This panel closes an outdoor capacitor box's right end, seen from behind, and carries half of it; heights are from the plinth, depths from the frame's face. It hangs on three M10 bolts in the frame, 81.4, 183 and 284.6 mm up, or stands on three in the plinth, 49, 133 and 217 mm out, all 18 mm outside its outer face; the front and rear walls (outer faces 246 and 20 mm out), the floor 4 mm up and an inner rail lay 1.5 mm flanges against its inner face, and the walls' flanges have 5.3 mm locating holes 25 mm up, 28.5 and 237.5 mm out. The lid's foam presses on its top edge at 363.9 mm, two M5 lid screws 358.5 mm up, 39 and 227 mm out, need 10 mm round nuts with 6.8 mm spigots, and 2,000 panels a year must bear 160 N down, 133 mm out, in driving rain.

Both sets of bolts lie outside the box, so I fold a wall bracket and a foot outward from the panel itself. No bolt then pierces the rain shell, and all can be reached with the lid shut.

The panel is 1.5 mm mild steel, punched, folded, and powder coated after spot welding. The punch also pushes out two 5 mm pegs that locate the walls. At 0.9 mm high they stay within the 1.5 mm flanges.

Bracket and foot project 32.5 mm, which leaves 14.5 mm beyond the bolt centres and seats a 20 mm washer fully. The 11.2 mm holes give an M10 bolt 0.6 mm of play all round.

If the bracket pivots on its lower end, 66 mm up, the top bolt pulls with 160 × 133/(284.6 − 66) = 97 N. Bending of the bracket there is to be tested.

Two 7 mm holes centre the lid's nuts, whose rims end 0.4 mm below the top edge, so they don't hold the foam off it.

The model, in build123d:

```python
"""Right side, lying on its outer face: x runs up from the plinth, y away from the frame, z into the box; y = 0 is 133 mm out from the frame's face."""

from build123d import *

WIDTH, DEPTH, HEIGHT = 284, 226, 368
T, BEND_R = 1.5, 1.2  # 16 gauge steel
BEND_OUT = BEND_R + T
FLOOR_Z = 4
PEG_D = 5
PEG_H = 0.9
SIDE_PEG_IN, SIDE_PEG_Z = 8.5, 25
SIDE_PEGS = [(SIDE_PEG_Z, s * (DEPTH / 2 - SIDE_PEG_IN)) for s in (-1, 1)]
NUT_HOLE = 7
EAR_W, EAR_R, BOLT_HOLE, BOLT_SPAN = 34, 4, 11.2, 320
BRACKET_L, BRACKET_Z, BRACKET_OFF, BRACKET_PITCH = 234, 183, 20, 101.6
FOOT_L, FOOT_PITCH = 200, 84
LID_SCREW_Y, LID_SCREW_Z = 94, 358.5
SIDE_HOLES = [(LID_SCREW_Z, s * LID_SCREW_Y) for s in (-1, 1)]
GASKET_SET = 2.6
WALL_TOP = HEIGHT - T - GASKET_SET
X, Y, Z = Vector(1, 0, 0), Vector(0, 1, 0), Vector(0, 0, 1)
UP = (Align.CENTER, Align.CENTER, Align.MIN)


def flange(corner, out, up, height, span, t=T, r=BEND_R):
    """A square bend and its leg: the sheet runs along out to the outer corner, and turns toward up."""
    with BuildPart() as part:
        with BuildSketch(Plane(corner, out, out.cross(up))):
            with Locations((-r - t, r + t)):
                Circle(r + t)
                Circle(r, mode=Mode.SUBTRACT)
                Rectangle(r + t, r + t, align=(Align.MIN, Align.MAX), mode=Mode.INTERSECT)
            with Locations((0, r + t)):
                Rectangle(t, height - r - t, align=(Align.MAX, Align.MIN))
        extrude(amount=span / 2, both=True)
    return part.part


def web(x0, x1, width, y=0):
    with Locations(((x0 + x1) / 2, y)):
        Box(x1 - x0, width, T, align=UP)


def half_shear(d=PEG_D, h=PEG_H):
    Cylinder(d / 2, T + h, align=UP)
    Cylinder(d / 2, h, align=UP, mode=Mode.SUBTRACT)


bolt_z = (WIDTH - BOLT_SPAN) / 2
bracket_y = -DEPTH / 2 - BRACKET_OFF
neck = BRACKET_OFF - BEND_OUT
with BuildPart() as part:
    web(FLOOR_Z, WALL_TOP, DEPTH)
    web(BEND_OUT, FLOOR_Z, FOOT_L)
    web(BRACKET_Z - BRACKET_L / 2, BRACKET_Z + BRACKET_L / 2, neck, -(DEPTH + neck) / 2)
    add(flange((0, 0, T), -X, -Z, EAR_W, FOOT_L))
    add(flange((BRACKET_Z, bracket_y, T), -Y, -Z, EAR_W, BRACKET_L))
    fillet(part.edges().group_by(Axis.Z)[0].group_by(SortBy.LENGTH)[0], EAR_R)
    with Locations(Plane((0, 0, bolt_z), Y, X)), GridLocations(FOOT_PITCH, 0, 3, 1):
        Hole(BOLT_HOLE / 2, T)
    with Locations(Plane((BRACKET_Z, bracket_y, bolt_z), X, Y)), GridLocations(BRACKET_PITCH, 0, 3, 1):
        Hole(BOLT_HOLE / 2, T)
    with Locations(*SIDE_PEGS):
        half_shear()
    with Locations(*SIDE_HOLES):
        Hole(NUT_HOLE / 2)

result = part.part
```
